A toy robot needs a back: a cover that curls down inside an arch-shaped soft band and carries the tail. A child screws it on.

Take as datum the middle screw, 9 mm thick with a 16 mm head, on top of the tail's flat strip, which is 20 mm wide. Here y runs rearward along the strip and z upward from it. Your part lies on the strip. At each side it lies against the inside of the arch, at (±21.7, 1.8, -22.3). That face is square to a 9 mm pin that points outward, 17° forward and 7° down. A 15 mm square nut bears on your part from within.

Each pin leaves 3.8 mm of thread length for your part. The middle joint has no other spring, and all three must stay tight after 0.5 N·m. The panel has to survive falls and have no hard edges. Quantity: 100,000 a year.

The panel has to turn through about a right angle on each side and also keep three joints tight, so I mould it in firm TPE, already curled. A flat sheet would fight the child while the pins go in.

It is flat for 14 mm in the middle. From there each side rolls round a cone, not a cylinder, because the pins point forward as well as outward. The cone brings the sheet square to each pin and opens the panel toward the tail.

A 1.5 mm web keeps it light. The border and the 19 mm wide rings round the holes are 3.6 mm thick, within the 3.8 mm that the pins allow. The pin holes are slots, 14 by 9.5 mm. The full thickness runs in to every hole, where a 0.4 mm chamfer takes off the hard edge. A 15 mm nut that stands square to the slot so bears on 2.35 mm of it on each side. If the ring stopped at an opening 14 mm wide, with only web inside it, the nut would catch just 0.5 mm on each side, and could sink past it and slacken. Two more 9.5 mm holes lie toward the rear.

Laid flat it is 102 mm wide and 59 mm long. The sides face outward, so the mould has a slide for each; the soft sides then flex off the core.

CAD program (CadQuery, mm):

```python
"""Back panel. The origin is on the middle screw's axis, halfway through the panel's thickness: 1.8 mm above the top of the strip."""

import math
import cadquery as cq

HOLE = 9.5
NUT = 15
SOFT = 3
PANEL, WEB, BORDER, BORDER_ROUND = 3.6, 1.5, 2.6, 0.8
RING, SLOT_TRAVEL = 19, 4.5
LEAD_IN = 0.4  # the chamfer round each hole
BACK_HALF, BACK_NARROW, BACK_SIDE = 51, 31, 5
BACK_FRONT, BACK_REAR, BACK_PIN, BACK_HOLES, BACK_ROW = 13, 46, 38.5, 17, 31  # from its bolt
BACK_FLAT, BACK_HEM, BACK_HEM_SLANT, BACK_TUCK = 7, 16, 22, 2.5
RAIL_STEP = 1.5
ARM_X, ARM_Y, ARM_Z, ARM_FORWARD, ARM_UP = 24.5, 2.5, 52, 18, 3
BACK_Y, BACK_Z, BACK_SLOPE = 15, 73, 33  # the middle screw's place on the robot, and the strip's slope down to the tail, before the robot leans back
SIDES = (1, -1)  # +X is the robot's left


def sin(degrees):
    return math.sin(math.radians(degrees))


def cos(degrees):
    return math.cos(math.radians(degrees))


def tan(degrees):
    return math.tan(math.radians(degrees))


def up(z):
    return cq.Location((0, 0, z))


def sideways(origin, out):
    """A seat whose z is out and whose x points down."""
    out = cq.Vector(*out).normalized()
    return cq.Location(cq.Plane(origin, cq.Vector(0, 0, -1) + out * out.z, out))


BODY_TO_BACK = cq.Location((0, BACK_Y, BACK_Z), (1, 0, 0), -BACK_SLOPE)
ARM_SEAT = sideways((ARM_X, ARM_Y, ARM_Z), (cos(ARM_FORWARD), -sin(ARM_FORWARD), tan(ARM_UP)))


def eased(t):
    t = min(max(t, 0), 1)
    return t * t * (3 - 2 * t)


def mirrored(point, side):
    return cq.Vector(math.copysign(1, side) * point.x, point.y, point.z)


def turned(vector, axis, angle):
    """A vector turned about a unit axis through the origin."""
    return vector * cos(angle) + axis.cross(vector) * sin(angle) + axis * (axis.dot(vector) * (1 - cos(angle)))


def curled(u, flat, radius, angle=90):
    """Across and down, for a sheet that is flat for a way, curls through an angle, and runs on straight."""
    turn = min(max(u - flat, 0) / radius, math.radians(angle))
    run = max(u - flat, 0) - turn * radius
    return min(u, flat) + radius * math.sin(turn) + run * math.cos(turn), radius * (math.cos(turn) - 1) - run * math.sin(turn)


BACK_SEAT = cq.Plane(BODY_TO_BACK.inverse * ARM_SEAT * up(-SOFT - PANEL / 2))
BACK_CONE = math.degrees(math.atan(BACK_SEAT.zDir.y / (BACK_SEAT.zDir.z - 1)))
BACK_APEX = cq.Vector(BACK_FLAT, (BACK_SEAT.origin - cq.Vector(BACK_FLAT, 0, 0)).dot(BACK_SEAT.zDir) / BACK_SEAT.zDir.y, 0)
BACK_AXIS = cq.Vector(0, cos(BACK_CONE), -sin(BACK_CONE))
BACK_FAN = math.degrees(BACK_AXIS.cross(BACK_SEAT.zDir).getAngle(cq.Vector(1, 0, 0))) * sin(BACK_CONE)


def back_bent(u, v):
    """v rearward from the bolt: curled inside the arch, and opening toward the tail. Its hem and front edge give way to the arch."""
    across, hem = curled(abs(u), BACK_PIN + NUT / 2 - v * tan(BACK_HEM_SLANT), BACK_HEM)
    tuck = BACK_TUCK * eased((abs(u) - BACK_FLAT) / (BACK_PIN - NUT / 2 - BACK_FLAT)) * eased((-v - NUT / 2) / BACK_FRONT)
    ray = cq.Vector(across, v, hem - tuck) - BACK_APEX
    fan = min(max(math.degrees(math.atan2(ray.x, ray.y)), 0), BACK_FAN)
    return mirrored(BACK_APEX + turned(turned(ray, cq.Vector(0, 0, 1), fan), BACK_AXIS, fan / sin(BACK_CONE)), u)


BACK_CORNERS = [(BACK_HALF, -BACK_FRONT, 5), (BACK_HALF, BACK_SIDE, 12), (BACK_NARROW, BACK_REAR, 8)]
BACK_OPENINGS = [(0, 0, 0)] + [(side * (BACK_PIN - SLOT_TRAVEL / 2), 0, SLOT_TRAVEL) for side in SIDES] + [(side * BACK_HOLES, BACK_ROW, 0) for side in SIDES]


def rounded_polygon(points):
    """A face through (x, y, corner radius)."""
    face = cq.Face.makeFromWires(cq.Wire.makePolygon([cq.Vector(x, y, 0) for x, y, _ in points], close=True))
    for x, y, radius in points:
        corner = min(face.Vertices(), key=lambda vertex: (vertex.Center() - cq.Vector(x, y, 0)).Length)
        face = face.fillet2D(radius, [corner])
    return face


def both_sides(half):
    return half + [(-x, *rest) for x, *rest in reversed(half) if x]


def lifted(u, v, high, step=0.001):
    point = back_bent(u, v)
    normal = (back_bent(u + step, v) - point).cross(back_bent(u, v + step) - point).normalized()
    return point + normal * high


def rails_on(outline):
    """Gives closed curves that follow a flat outline on the bent surface, each inset from the outline and lifted off the surface."""
    count = round(outline.Length() / RAIL_STEP)
    spots = [(outline.positionAt(k / count), outline.tangentAt(k / count)) for k in range(count)]
    if sum(p.cross(way).z for p, way in spots) < 0:
        spots = [(p, way * -1) for p, way in reversed(spots)]

    def rail(inset, high):
        points = [lifted(p.x - way.y * inset, p.y + way.x * inset, high) for p, way in spots]
        return cq.Wire.assembleEdges([cq.Edge.makeSpline(points, periodic=True, parameters=[k / count for k in range(count + 1)])])

    return rail


def swept(rail, upper):
    """The faces of a section that is carried round an outline. upper is its half above the middle surface: runs of (inset, height), smooth within and joined by flats."""
    runs = upper + [[(inset, -high) for inset, high in reversed(run)] for run in reversed(upper)]
    spans = [run for run in runs if len(run) > 1] + [[a[-1], b[0]] for a, b in zip(runs, runs[1:])]
    return [cq.Solid.makeLoft([rail(*p) for p in span], len(span) == 2).Faces()[0] for span in spans]


def ring_outline(u, v, travel):
    ring = cq.Workplane("XY", origin=(u, v, 0))
    return (ring.slot2D(RING + travel, RING) if travel else ring.circle(RING / 2)).val()


def spread(a, b, count):
    return [a + (b - a) * k / count for k in range(count + 1)]


outline = rounded_polygon(both_sides(BACK_CORNERS)).outerWire()
box, top, web = outline.BoundingBox(), PANEL / 2, WEB / 2


def slope(foot, crest):
    return [(foot, web), (foot + (crest - foot) * 0.4, top - 0.25), (crest, top)]


border, rings = rails_on(outline), [rails_on(ring_outline(*opening)) for opening in BACK_OPENINGS]
faces = swept(border, [slope(BORDER, BORDER - 0.7), [(BORDER_ROUND, top), (0.25, top - 0.25), (0, top - BORDER_ROUND)]])
hole = (RING - HOLE) / 2  # inset from the ring's outline; the full thickness runs in to it, so that a nut or a head can't sink in
for ring in rings:
    faces += swept(ring, [slope(0, 0.7), [(hole - LEAD_IN, top), (hole, top - LEAD_IN)]])
across, along = spread(box.xmin, box.xmax, round(box.xlen / RAIL_STEP)), spread(box.ymin, box.ymax, round(box.ylen / RAIL_STEP))
for high in (web, -web):
    rows = [cq.Edge.makeSpline([lifted(u, v, high) for u in across], parameters=across) for v in along]
    sheet = cq.Solid.makeLoft([cq.Wire.assembleEdges([row]) for row in rows]).Faces()[0]
    # as a hole's edge, the border's rail is laid onto the sheet, which can then be trimmed to it
    perimeter = sheet.addHole(border(BORDER, high)).fix().innerWires()[0]
    faces.append(sheet.trim(perimeter).addHole(*[ring(0, high) for ring in rings]).fix())

panel = cq.Solid.makeSolid(cq.Shell.makeShell(faces)).fix()

result = cq.Workplane(obj=panel)
```
